Over a robot's wrist camera sits a cover whose upper half is wanted here, 200 a year, painted and safe to grip among dust and damp cloths. It meets the lower half on a full oval rim, 76 × 52 mm, and the datum is the middle of that rim, with x toward the robot's tool end, whose barrel begins 34.5 mm away. A metal bracket enters from that side, its underside level with the rim: a neck 30 mm wide and 30 mm high, ending at x = 20 mm, and from there a deck 4 mm thick. Two 2.9 mm tapping screws come up through the deck at (11, 23) and (−11, −23) mm, and the hood also carries three push buttons with 8 mm barrels and 10 mm heads, within a thumb's reach. As the tool end turns, the hood swings under the robot's wrist, which hangs 51.5 mm above the rim.

At 200 a year a mould with side cores for the buttons would never pay, so I print the hood in PA12 powder, which needs no draft and no supports.

The shell follows the lower half's oval at the seam and closes in a rounded top 41 mm above it, with no sharp edge for a hand to meet. Its wall is 2 mm. On the tool's side it reaches x = 26 mm, 8.5 mm short of the barrel. One trap stands: the top passes only 10.5 mm under the wrist, too little for a thumb on the top button. Limiting the push won't cure it: the wrist's round underside draws the thumb in like a wedge, and squeezes one pressed to 15 mm over twice as hard as the hood pushes. So the robot's controller must keep the hood out from under the wrist, by a safe limit on the tool end's turn: a quarter turn to either side of the point opposite the wrist, which leaves half a turn for the work.

Two corners are left solid above the deck. They rest on it and take the screws in 2.3 mm pilot holes, 10 mm deep. Three thickened spots hold the buttons, two on one flank and one on top, with 10.5 mm recesses for the heads. The barrels are loose in their 8.1 mm holes, so the buttons are glued in all round, which also keeps water out. The upper seat on the flank lies at y = 34.4 mm, because the skin has curved in to 34.5 mm at the head's top edge: a seat at 35 mm would leave the head standing 0.5 mm off the skin there.

The opening for the neck is 0.3 mm larger on each side and above. A bead of silicone fills that gap and the seam against dust and water.

The part in CadQuery (millimetres):

```python
"""Pod hood. The middle of its rim lies at z = -96, straight below the origin."""

import math
import cadquery as cq


def polar(r, angle, *z):
    return (r * math.cos(math.radians(angle)), r * math.sin(math.radians(angle)), *z)


NECK_W = 30
NECK_TOP = -66
POD_SEAM = -96
POD_WALL = 2
POD_FULL = 2.5
POD_DECK = 4
POD_HOOD = [(-96, 26, 38), (-86, 26, 38), (-76, 25.5, 37), (-67, 24, 34.5), (-60, 20.5, 29.5), (-56, 15, 22), (-55, 11, 16)]  # z, half depth, half width
POD_SCREWS, POD_BUTTONS, POD_TOP_BUTTON = [(11, 23), (-11, -23)], (-72, -86), -56


def frame(origin, z):
    return cq.Location(cq.Plane(origin, (1, 0, 0), z))


def drills(places, d, depth, lift=0):
    drill = cq.Solid.makeCylinder(d / 2, depth, cq.Vector(0, 0, lift - depth))
    return cq.Workplane("XY").newObject([drill.moved(place) for place in places])


def facing(points, z, way=1):
    return [frame((x, y, z), (0, 0, way)) for x, y in points]


def pod_body(rows, wall=0, lift=(0, 0)):
    """A loft through full ovals; lift moves its lower and upper end."""
    sections = []
    for z, depth, width in rows:
        share = (z - rows[0][0]) / (rows[-1][0] - rows[0][0])
        oval = [(c / (k := (abs(c) ** POD_FULL + abs(s) ** POD_FULL) ** (1 / POD_FULL)), s / k) for c, s in (polar(1, a) for a in range(180, 540, 15))]
        points = [cq.Vector((depth - wall) * c, (width - wall) * s, z + lift[0] * (1 - share) + lift[1] * share) for c, s in oval]
        edge = cq.Edge.makeSpline(points, periodic=True, parameters=list(range(len(points) + 1)))
        sections.append(cq.Wire.assembleEdges([edge]))
    return cq.Workplane(obj=cq.Solid.makeLoft(sections).clean())


# The upper flank seat lies 0.1 under the skin at the head's top edge
POD_BUTTON_SEATS = [frame((0, y, z), (0, 1, 0)) for y, z in zip((34.4, 37), POD_BUTTONS)] + [frame((0, 0, POD_TOP_BUTTON), (0, 0, 1))]

screw_blocks = (
    cq.Workplane("XY", origin=(0, 0, POD_SEAM + POD_DECK))
    .pushPoints([(x + math.copysign(11.5, x), y + math.copysign(11.5, y)) for x, y in POD_SCREWS])
    .rect(30, 30)
    .extrude(40)
    .edges("|Z")
    .fillet(3.5)
)
cavity = (
    pod_body(POD_HOOD, POD_WALL, (-0.5, -POD_WALL))
    .cut(screw_blocks)
    .cut(drills(POD_BUTTON_SEATS, 12, 8, lift=3))
)

neck = cq.Workplane("XY", origin=(26, 0, NECK_TOP + 0.3 - 40)).box(20, NECK_W + 0.6, 40, centered=(True, True, False))

result = (
    pod_body(POD_HOOD)
    .cut(cavity)
    .cut(neck)
    .cut(drills(facing(POD_SCREWS, POD_SEAM + POD_DECK, -1), 2.3, 10))
    .cut(drills(POD_BUTTON_SEATS, 10.5, 5, lift=5))
    .cut(drills(POD_BUTTON_SEATS, 8.1, 8))
)
```
